Two pushrods steer a boat's rudder, and they need a lever on top of its shaft. Your top face is the datum.

The shaft is 3.95 in diameter and passes through you. Below you sits a brass collar, 12 in diameter, which is locked to the shaft and must turn with you as one. The rods end in ball joints whose brass bases, 4.8 in diameter, stand on your top face; the rods pull 3.5 above it. Their centres lie 15 to either side of the shaft, matching the servo's arm. An M3 screw comes down through each ball and reaches 3 below your top.

The servo can stall at 0.58 N m; count on one rod taking it all, 39 N with the rudder straight and 50 N at full swing, as the rods stay parallel to the boat's centre line. The lever swings 40 degrees each way. It sits inside the hull, in damp air. 120 a year.

The lever is a flat plate: one bore, two threads, equal arms. Laser-cut brass C260 solders directly to the brass collar and does not rust.

Thickness follows from the ball screws. They reach 3 deep, so a 3 mm plate gives M3 six full turns and the screw ends flush below.

Each arm is 9 wide with a round end, which leaves 3 of metal round the thread and a full seat under the ball. At the edge of the hub one rod's 39 N acts 8 away: 312 N mm over 40.5 mm³, about 8 MPa. At full swing the rod's 50 N still puts 39 N across the arm, but also 32 N along it, 5 above the plate's mid-plane: 160 N mm over 13.5 mm³, 12 MPa, and 1 MPa of plain tension. Together that is about 21 MPa, and even annealed C260 yields only from about 75 MPa.

The hub is 14 in diameter, 1 wider than the collar all round, so solder can form a fillet. Radii of 8 blend it into the arms. The laser cuts the outline only; bore and threads are drilled, reamed and tapped in a jig, because their 15 mm arms set the steering ratio.

The part in CadQuery (millimetres):

```python
"""Tiller. Its underside is at z = 0, so the datum, its top face, is at z = 3."""

import cadquery as cq

SHAFT_BORE = 4
COLLAR_D = 12
ARM = 15
TILLER_T = 3
TILLER_END_R = 4.5


def two_arms(hub_radius):
    """The tiller's outline: a round hub with two equal arms along y."""
    hub = cq.Workplane("XY").circle(hub_radius).extrude(TILLER_T)
    return (
        cq.Workplane("XY")
        .slot2D(2 * (ARM + TILLER_END_R), 2 * TILLER_END_R, 90)
        .extrude(TILLER_T)
        .union(hub)
        .edges("|Z")
        .filter(lambda e: 1 < abs(e.Center().y) < hub_radius)
        .fillet(8)
    )


tiller = (
    two_arms(COLLAR_D / 2 + 1)
    .faces(">Z")
    .workplane(origin=(0, 0, TILLER_T))
    .hole(SHAFT_BORE)
    .faces(">Z")
    .workplane(origin=(0, 0, TILLER_T))
    .rarray(1, 2 * ARM, 1, 2)
    .hole(2 * 1.5)
)

result = tiller
```
